This part joins the front ends of a vehicle's two side beams and carries the pivot on which its front axle rocks by 3° each way. Take the pivot axis and the face toward the axle as datums. The beams are channels open toward the middle, 112 mm high inside with 4 mm inner bend radii, and the axis runs at their mid-height. Their webs are 270 mm apart, their flanges reach 36 mm inward, and M8 bolts pass down through them at 112 mm either side of the axis, 10 and 50 mm behind the face. A shim lies under each top flange, 1 mm thick as drawn and picked from 0.5 to 1.5 mm to fill the channel as bent. Two flanged bushes, 56 mm outside and 29 mm long under 3 mm flanges, run on a 50 mm pin; the flanges' outer faces are 66 mm apart. Stop sleeves, 38 mm across and 20 mm long, sit 86 mm either side. The pivot brings up to 680 Nm of bending. Indoor use; 50 a year.

The pivot's moment has to reach both beams through one stiff piece with accurate bores, so I mill it from 6061 plate, 60 mm thick, and anodise it. That thickness is what the two bush flanges leave between them.

Each end is a post 36 mm wide and 111 mm high. With its shim it fills the channel, so the bolts clamp solid metal and don't pull the flanges in. The outer corners are cut back 5 mm to clear the beams' bends. Between the posts a 52 mm arm is enough, and leaves 7 mm above and below each sleeve. Round the bushes it swells to an 84 mm hub, a 14 mm wall. Fillets of 10 mm lead the arm into posts and hub.

The pivot bore and both sleeve seats are cut from one face in one set-up, which keeps the stops true to the pivot. The thinnest place is 2.5 mm, between a sleeve seat and the nearest bolt hole.

The model, in OpenSCAD:

```openscad
// Cross member. Along x, with the pivot's bore along z; z = 0 is the face toward the axle. Its posts, each under a shim, fill the beams' channels.

$fn = 96;
eps = 0.01;

LEAD_IN = 0.5;
CLEARANCE = 9;  // M8
PEG_Y = 86;
PLATE_T = 4;
BEAM_H = 120;
FRAME_W = 278;
BOLT_PITCH = 40;
BOLT_Y = 112;
MEMBER_T = 60;
MEMBER_POST = 36;
MEMBER_ARM_H = 52;
MEMBER_HUB_D = 84;
MEMBER_CORNER = 5;
MEMBER_FILLET = 10;
SHIM_T = 1;
MEMBER_W = FRAME_W - 2 * PLATE_T - 1;
MEMBER_H = BEAM_H - 2 * PLATE_T - SHIM_T;
BUSH_D = 56;
SLEEVE_D = 38;
SLEEVE_L = 20;

// The post at +x, with its outer corners chamfered.
module post() {
    translate([MEMBER_W / 2 - MEMBER_POST, -(MEMBER_H + SHIM_T) / 2])
        hull() {
            square([MEMBER_POST - MEMBER_CORNER, MEMBER_H]);
            translate([0, MEMBER_CORNER])
                square([MEMBER_POST, MEMBER_H - 2 * MEMBER_CORNER]);
        }
}

module plan() {
    offset(r = -MEMBER_FILLET) offset(delta = MEMBER_FILLET)
        union() {
            post();
            mirror([1, 0]) post();
            square([MEMBER_W - MEMBER_POST, MEMBER_ARM_H], center = true);
            circle(d = MEMBER_HUB_D);
        }
}

// A through bore from z0 up to z1, chamfered at both ends.
module bore(d, z0, z1, edge) {
    rotate_extrude()
        polygon([
            [0, z0 - eps], [d / 2 + edge, z0 - eps], [d / 2 + edge, z0],
            [d / 2, z0 + edge], [d / 2, z1 - edge],
            [d / 2 + edge, z1], [d / 2 + edge, z1 + eps], [0, z1 + eps]
        ]);
}

// A hole going down from z = 0, with a 90 degree mouth.
module hole(d, depth, mouth) {
    rotate_extrude()
        polygon([
            [0, -depth], [d / 2, -depth], [d / 2, (d - mouth) / 2],
            [mouth / 2, 0], [mouth / 2, eps], [0, eps]
        ]);
}

difference() {
    translate([0, 0, -MEMBER_T])
        linear_extrude(height = MEMBER_T) plan();

    bore(BUSH_D, -MEMBER_T, 0, LEAD_IN);

    for (i = [-1, 1])
        translate([i * PEG_Y, 0, 0])
            hole(SLEEVE_D, SLEEVE_L, SLEEVE_D + 2 * LEAD_IN);

    for (i = [-1, 1], j = [-1, 1])
        translate([i * BOLT_Y, 0, -MEMBER_T / 2 + j * BOLT_PITCH / 2])
            rotate([90, 0, 0])
                cylinder(h = 2 * MEMBER_H, d = CLEARANCE, center = true);
}
```
